The thrust bearings of an actuator's ball screw need a housing at the rear of its cylinder. Zero is the floor of the motor block's recess, and forward is positive.
- Bearings: an angular contact pair, each 15 x 35 x 11 mm. Their outer rings are to be clamped against the block's floor, from 0 to 22.
- Block: recess 68 H7, 3 deep. Four M5 screws come through it on a 58 circle and reach 10 mm past its floor.
- Cylinder: mouth 68 H7 from 3 to 28, then a 62 bore.
- Rubber stop ring: 57.6 x 42 x 5, bonded in front and kept central, its front face at 29.
- The 20 mm screw passes through.
- Loads: 1910 N forward from the bearings, 1910 N rearward on the stop ring.
- 1,500 a year.

The screw has to run true to the cylinder, so the outside and the bearing seat are turned in one chucking, from 6061-T6. The outside is 67.98 mm and pilots in both cylinder and block.

The 35 mm seat is 21.5 deep for 22 mm of bearings. They stand 0.5 proud, so the M5 screws clamp the rings and not the holder's face. At the front a 4 mm lip with a 29 bore takes the forward pull. It is sheared over π x 35 x 4 = 440 mm², or 4.3 MPa, and its bore clears the turning inner ring. The screws load it more: at 6 N m an M5 pulls about 6 kN, and four put 24 kN, or 55 MPa, on the same section. 6061-T6 yields in shear at about 140 MPa, so the lip holds.

A boss 41.6 across and 2 high centres the stop ring, whose seat is the face around it. The M5 threads are 12 deep and leave 2.5 mm of wall outside them, which is enough at 6 kN a screw: the thread's flanks spread the wall with 6000 x tan 30° / 2π = 550 N, or 23 MPa over 2.5 x 9.5 mm.

The part in CadQuery (millimetres):

```python
"""Bearing holder. Its z = 0 is the boss's front face, 26 mm in front of the block's floor, and z runs rearward."""

import math
import cadquery as cq

EDGE = 0.3  # broken edge
LEAD_IN = 0.5
PILOT_PLAY = 0.02  # the least play of an h7 spigot in its H7 recess
DRILL_POINT = 140
PITCH = {2: 0.4, 3: 0.5, 5: 0.8, 8: 1.25, 12: 1.75, 16: 2}
TAP_DRILL = {2: 1.6, 3: 2.5, 5: 4.2, 8: 6.8, 12: 10.2, 16: 14}
TAP_ROOM = 3  # pitches of drilled hole under a thread
M5_DEPTH = 12
MOUTH_D = 68
COVER_L = 33
COVER_LIP_L = 2
SCRAPER_L = 4
BUSH_L = 25
BUSH_Z = COVER_LIP_L + SCRAPER_L
BUMPER_SEAT_DEPTH = COVER_L - BUSH_Z - BUSH_L
BUMPER_BOSS_D = 41.6
THRUST_BEARING = (15, 35, 11)  # 7202: bore, outside, width; the pair is ground to take its preload when its rings are clamped face to face
HOLDER_L, HOLDER_LIP_L, HOLDER_LIP_D, HOLDER_PCD = 25.5, 4, 29, 58


def quarters(x, y):
    """A point and its copies at each quarter turn."""
    return [(x, y), (-y, x), (-x, -y), (y, -x)]


HOLDER_BOLTS = quarters(HOLDER_PCD / 2, 0)


def broken(corners):
    """Corners (diameter, z) or (diameter, z, chamfer) of a turned outline, with the chamfers drawn out."""
    points = []
    for k, (d, z, *size) in enumerate(corners):
        for other in (corners[k - 1], corners[(k + 1) % len(corners)]) if size else ():
            share = size[0] / math.hypot((other[0] - d) / 2, other[1] - z)
            points.append((d + (other[0] - d) * share, z + (other[1] - z) * share))
        if not size:
            points.append((d, z))
    return points


def half_section(*corners):
    """The sketch of a turned piece, to be revolved about z."""
    return cq.Workplane("XZ").polyline([(d / 2, z) for d, z in broken(corners)]).close()


def point_length(d):
    return d / 2 / math.tan(math.radians(DRILL_POINT / 2))


def drilled_depth(size, depth):
    return depth + TAP_ROOM * PITCH[size]


def blind_hole(d, depth, drill, floor):
    """The room of a blind hole that is drilled to its floor, then tapped or reamed; from z = 0 downward."""
    return half_section(
        (0, 0), (d, 0), (d, -depth), (drill, -depth), (drill, -floor), (0, -floor - point_length(drill))
    ).revolve(360, (0, 0, 0), (0, 1, 0))


def tapped_hole(size, depth):
    return blind_hole(size, depth, TAP_DRILL[size], drilled_depth(size, depth))


outside, seat = MOUTH_D - PILOT_PLAY, THRUST_BEARING[1]
holder = half_section(
    (BUMPER_BOSS_D, 0, EDGE), (BUMPER_BOSS_D, BUMPER_SEAT_DEPTH), (outside, BUMPER_SEAT_DEPTH, LEAD_IN), (outside, HOLDER_L, LEAD_IN),
    (seat, HOLDER_L, LEAD_IN), (seat, HOLDER_LIP_L), (HOLDER_LIP_D, HOLDER_LIP_L), (HOLDER_LIP_D, 0)
).revolve(360, (0, 0, 0), (0, 1, 0))

bolt_hole = tapped_hole(5, M5_DEPTH)
for x, y in HOLDER_BOLTS:
    holder = holder.cut(bolt_hole.translate((x, y, HOLDER_L)))

result = holder
```
